- The part shuts the underside of a small waterproof servo, over its motor and circuit board.
- Datum: centre of its joint with the aluminium case; x toward the motor; depths run downward, in mm.
- Case: 40 x 20 outside, corners R1.6, opening 37.6 x 17.6. A 0.8 gasket cord lies round the opening in a step 0.62 deep, and needs a wall on its inner side.
- Circuit board: underside 0.9 above the joint.
- Motor: 17 diameter at x 10, 4.5 deep; its tags reach 5.8.
- Four 2 mm screws at ±17.6, ±7.6, heads 3.8 x 1.3 seated 5.8 deep, each with a 2 x 0.6 O-ring.
- Rubber lead grommet at the −x end: neck 6.7 wide at the joint and 4.05 deep, sides closing 3° each, 1.9 long. At its inner end a rubber rib, 6.4 wide and 0.6 thick, rises 1.05 above the joint and backs the gasket there.
- Room below the joint: 10.5.
- Hosed with water, dropped from 1 m.
- 50,000 a year.

Nothing here needs metal, so this is injection moulded in PBT-GF30, which stays flat under its screws when wet. It is 7.5 mm deep with a 1.3 mm floor, which leaves 0.4 mm under the motor's tags.

A tongue, 37.4 x 17.4 outside, 0.6 thick and 0.8 high, enters the case with 0.1 mm a side. It is the gasket's inner wall, and stops 0.1 short of the board. It is left out beside the motor, where the can comes too close and backs the cord itself.

The screw heads sit in corner recesses 1.7 deep, so they lie 0.4 below the surface. Under each is a 2.95 mm gland that squeezes the O-ring's 0.6 cord to 0.475.

The grommet's notch is 6.4 wide at the joint and 3.9 deep, 0.15 tighter than the rubber at its sides and floor. It is open at the joint, so the lead drops in sideways and the mould needs no slide for it.

CAD program (FreeCAD, mm):

```python
"""Bottom cover. Here z runs up from its underside, so the joint with the case, the brief's datum, is at z = 7.5."""

import math

import FreeCAD as App
import Part
from FreeCAD import Vector

LENGTH, WIDTH, CORNER_R = 40, 20, 1.6
CASE_Z0 = 7.5
CORE_DRAFT = 0.6
SHUT_DRAFT = 3
SCREW_X, SCREW_Y = 17.6, 7.6
SCREWS = [(i * SCREW_X, j * SCREW_Y) for i in (-1, 1) for j in (-1, 1)]
SCREW_HOLE = 2.2
WALL = 1.25
FIT = 0.05
POST_R = 2
ROOM_L, ROOM_W = LENGTH - 2 * WALL, WIDTH - 2 * WALL
SPIGOT_L, SPIGOT_W = ROOM_L - 2 * FIT, ROOM_W - 2 * FIT
MOTOR_X = 10
BEVEL_W, BEVEL_H = 1.3, 1.5
RECESS_R, RECESS_Z = 2.3, 1.7
DIMPLE_D, DIMPLE_DEPTH, GATE_D = 2.4, 0.25, 1.1
FLOOR, FLOOR_R, RECESS_WALL = 1.3, 1, 1
TONGUE_T, TONGUE_H, TONGUE_GAP, MOTOR_ROOM_D = 0.6, 0.8, 4.2, 17.3   # the gasket's inner wall, and its gaps at the motor
SCREW_GLAND_D = 2.95
SCREW_GLAND_H = 0.75
PORT_R = SCREW_HOLE / 2
NECK_W = 6.4
NECK_Z0 = 3.6
NECK_R = 0.6


def outline(length, width, radius, centre):
    """A level rectangle round that centre, with rounded corners if the radius is not 0."""
    a, b = length / 2 - radius, width / 2 - radius
    if radius == 0:
        points = [centre + Vector(i * a, j * b, 0) for i, j in ((1, -1), (1, 1), (-1, 1), (-1, -1))]
        return Part.makePolygon(points + points[:1])
    arcs = [Part.makeCircle(radius, centre + Vector(i * a, j * b, 0), Vector(0, 0, 1), angle, angle + 90)
            for i, j, angle in ((1, 1, 0), (-1, 1, 90), (-1, -1, 180), (1, -1, 270))]
    edges = []
    for k in range(4):
        edges.append(Part.makeLine(arcs[k - 1].Vertexes[-1].Point, arcs[k].Vertexes[0].Point))
        edges.append(arcs[k])
    return Part.Wire(edges)


def drafted(length, width, radius, centre, depth, draft):
    """A block that goes down from its outline and narrows by the draft angle."""
    inset = depth * math.tan(math.radians(draft))
    top = outline(length, width, radius, centre)
    bottom = outline(length - 2 * inset, width - 2 * inset, radius - inset if radius else 0, centre - Vector(0, 0, depth))
    return Part.makeLoft([top, bottom], True, True)


def corners(radius, z, depth, draft=0):
    """Four fields that run from that radius round each case screw out past the case's corner."""
    size = 8
    x, y = SCREW_X - radius + size / 2, SCREW_Y - radius + size / 2
    return [drafted(size, size, radius, Vector(i * x, j * y, z), depth, draft) for i in (-1, 1) for j in (-1, 1)]


def board_room():
    # the inside of the bottom cover
    pad_z = RECESS_Z + RECESS_WALL
    room = drafted(SPIGOT_L - 2 * TONGUE_T, SPIGOT_W - 2 * TONGUE_T, 0, Vector(0, 0, CASE_Z0), CASE_Z0 - FLOOR, CORE_DRAFT)
    room = room.makeFillet(FLOOR_R, [e for e in room.Edges if e.CenterOfMass.z < FLOOR + 0.01])
    motor_h = CASE_Z0 - pad_z
    motor_r = MOTOR_ROOM_D / 2
    motor = Part.makeCone(motor_r - motor_h * math.tan(math.radians(CORE_DRAFT)), motor_r, motor_h, Vector(MOTOR_X, 0, pad_z))
    room = room.fuse(motor).removeSplitter()
    room = room.cut(corners(POST_R, CASE_Z0, CASE_Z0, -CORE_DRAFT))
    return room.cut(corners(RECESS_R + RECESS_WALL, pad_z, pad_z, -SHUT_DRAFT))


def neck_notch():
    """The notch for the grommet, seen along X."""
    height = CASE_Z0 - NECK_Z0
    top = NECK_W / 2
    bottom = top - height * math.tan(math.radians(SHUT_DRAFT))
    x = -LENGTH / 2
    points = [Vector(x, -bottom, NECK_Z0), Vector(x, bottom, NECK_Z0), Vector(x, top, CASE_Z0), Vector(x, -top, CASE_Z0)]
    neck = Part.Face(Part.makePolygon(points + points[:1])).extrude(Vector(2 * WALL, 0, 0))
    low = [e for e in neck.Edges if e.CenterOfMass.z < NECK_Z0 + 0.01 and abs(e.CenterOfMass.y) > bottom - 0.01]
    return neck.makeFillet(NECK_R, low)


def tongue_block(length, width, x=0):
    return Part.makeBox(length, width, TONGUE_H, Vector(x - length / 2, -width / 2, CASE_Z0))


cover = drafted(LENGTH, WIDTH, CORNER_R, Vector(0, 0, CASE_Z0), CASE_Z0, CORE_DRAFT)
bevel_draft = math.degrees(math.atan2(BEVEL_W, BEVEL_H))
spread = (CASE_Z0 - BEVEL_H) * BEVEL_W / BEVEL_H
cover = cover.common(drafted(LENGTH + 2 * spread, WIDTH + 2 * spread, 0, Vector(0, 0, CASE_Z0), CASE_Z0, bevel_draft))
cover = cover.cut(board_room())

# a tongue enters the middle case: it carries the gasket as its inner wall, and lies close under the board
# in its gaps the motor's can, the screws and the grommet back the gasket
inside = tongue_block(SPIGOT_L - 2 * TONGUE_T, SPIGOT_W - 2 * TONGUE_T)
inside = inside.cut(corners(POST_R, CASE_Z0 + TONGUE_H, TONGUE_H))
tongue = tongue_block(SPIGOT_L, SPIGOT_W).cut(inside)
tongue = tongue.cut(corners(PORT_R + FIT, CASE_Z0 + TONGUE_H, TONGUE_H))
tongue = tongue.cut([
    Part.makeCylinder(MOTOR_ROOM_D / 2, TONGUE_H, Vector(MOTOR_X, 0, CASE_Z0)),
    tongue_block(TONGUE_GAP, WIDTH, MOTOR_X),
    tongue_block(WIDTH, TONGUE_GAP, MOTOR_X),
    tongue_block(WIDTH, NECK_W, -LENGTH / 2),
])
cover = cover.fuse(tongue).removeSplitter()

# recesses for the screw heads, with their O-ring glands
cover = cover.cut(corners(RECESS_R, RECESS_Z, RECESS_Z, -SHUT_DRAFT))
for x, y in SCREWS:
    cover = cover.cut(Part.makeCylinder(SCREW_GLAND_D / 2, SCREW_GLAND_H, Vector(x, y, RECESS_Z)))
    cover = cover.cut(Part.makeCylinder(SCREW_HOLE / 2, CASE_Z0 - RECESS_Z, Vector(x, y, RECESS_Z)))
cover = cover.cut(neck_notch())

# dimple round the gate
dimple = Part.makeCone(DIMPLE_D / 2, DIMPLE_D / 2 - DIMPLE_DEPTH, DIMPLE_DEPTH)
cover = cover.cut(dimple.cut(Part.makeCylinder(GATE_D / 2, DIMPLE_DEPTH)))

result = cover.removeSplitter()
Part.show(result)
```
